A robot's belt drives lie under flat side covers. At one spot on each cover, a spinning motor shaft comes through and has to be closed off.

What is there, measured outward from the lid's outer face:
- the lid is aluminium sheet, 1 mm thick, with a round hole of 50.2 mm centred on the shaft;
- the shaft is 14 mm in diameter and ends 3 mm out;
- a belt pulley up to 41 mm across ends 2 mm below that face.

The closure must keep fingers and dust out, never touch what turns, and stay on when the lid is taken off for service. It is in plain view and gets knocked now and then. 300 a year.

A round hole over a round shaft suggests a turned cap. I make it from 6061 bar in two chuckings; at 300 a year that needs no tooling, and the metal takes knocks and paint.

A spigot, 50 mm across and 1 mm high, drops into the lid's hole and centres the cap without standing out behind the sheet. The cap itself is 56 mm across, so a rim nearly 3 mm wide rests on the lid. It is bonded there: no screw heads, and it comes away with the lid.

The inside is bored to 46 mm, which clears even the 41 mm pulley. The cap stands 13 mm high with a 3 mm roof, so the shaft's end has 7 mm of air above it. The side wall is 5 mm thick. A chamfer of 0.4 mm breaks the edge of the roof.

CAD program (build123d, mm):

```python
"""Motor cap."""

import math
from build123d import *

def polar(radius, angle, about=(0, 0)):
    return (about[0] + radius * math.cos(math.radians(angle)), about[1] + radius * math.sin(math.radians(angle)))


def heading(a, b):
    return math.degrees(math.atan2(b[1] - a[1], b[0] - a[0]))


def rounded(corners, closed=False):
    """Lines and arcs along corners (x, y) or (x, y, radius)."""
    runs = []
    for k, corner in enumerate(corners):
        here, radius = corner[:2], corner[2] if len(corner) > 2 else 0
        if not radius:
            runs.append((here, None, here))
            continue
        arrive, leave = heading(corners[k - 1], here), heading(here, corners[(k + 1) % len(corners)])
        half = ((leave - arrive + 180) % 360 - 180) / 2
        reach, rise = radius * abs(math.tan(math.radians(half))), radius / math.cos(math.radians(half)) - radius
        runs.append((polar(-reach, arrive, here), polar(rise, arrive + half + math.copysign(90, half), here), polar(reach, leave, here)))
    return linked(runs, closed)


def linked(runs, closed):
    """Arcs (start, middle, end) with a line from each to the next."""
    edges = []
    for k, (start, middle, end) in enumerate(runs):
        if middle:
            edges.append(Edge.make_three_point_arc(start, middle, end))
        onward = runs[(k + 1) % len(runs)][0]
        if (closed or k < len(runs) - 1) and math.dist(end, onward) > 1e-4:
            edges.append(Edge.make_line(end, onward))
    return edges


def outline(*corners):
    return Face(Wire(rounded(corners, closed=True)))


FLIP = Rot(180, 0, 0)


def under(spot, z):
    return Pos(*spot, z) * FLIP


LEAD_IN = 0.4
SKIN = 1
CAP_D, CAP_H, CAP_SPIGOT = 56, 13, 50
HANGING = (Align.CENTER, Align.CENTER, Align.MAX)
CUT = Mode.SUBTRACT


def holes(places, diameter, depth, start=0):
    """Round holes that go in from each place, from start to depth."""
    with Locations(*[place * Pos(0, 0, -start) for place in places]):
        Cylinder(diameter / 2, depth - start, align=HANGING, mode=CUT)


def spindle(*steps, bore_d=0):
    """A turned piece from steps (diameter, z from, z to), with a lead-in at each end."""
    points = [(d / 2, z) for d, z0, z1 in steps for z in (z0, z1)]
    (r0, z0), (r1, z1) = points[0], points[-1]
    points = [(bore_d / 2, z0), (r0 - LEAD_IN, z0), (r0, z0 + LEAD_IN), *points[1:-1], (r1, z1 - LEAD_IN), (r1 - LEAD_IN, z1), (bore_d / 2, z1)]
    revolve(Plane.XZ * outline(*points), Axis.Z)


with BuildPart() as cap:
    spindle((CAP_SPIGOT, -SKIN, 0), (CAP_D, 0, CAP_H))
    holes([under((0, 0), -SKIN)], CAP_SPIGOT - 4, CAP_H - 2)

result = cap.part
```
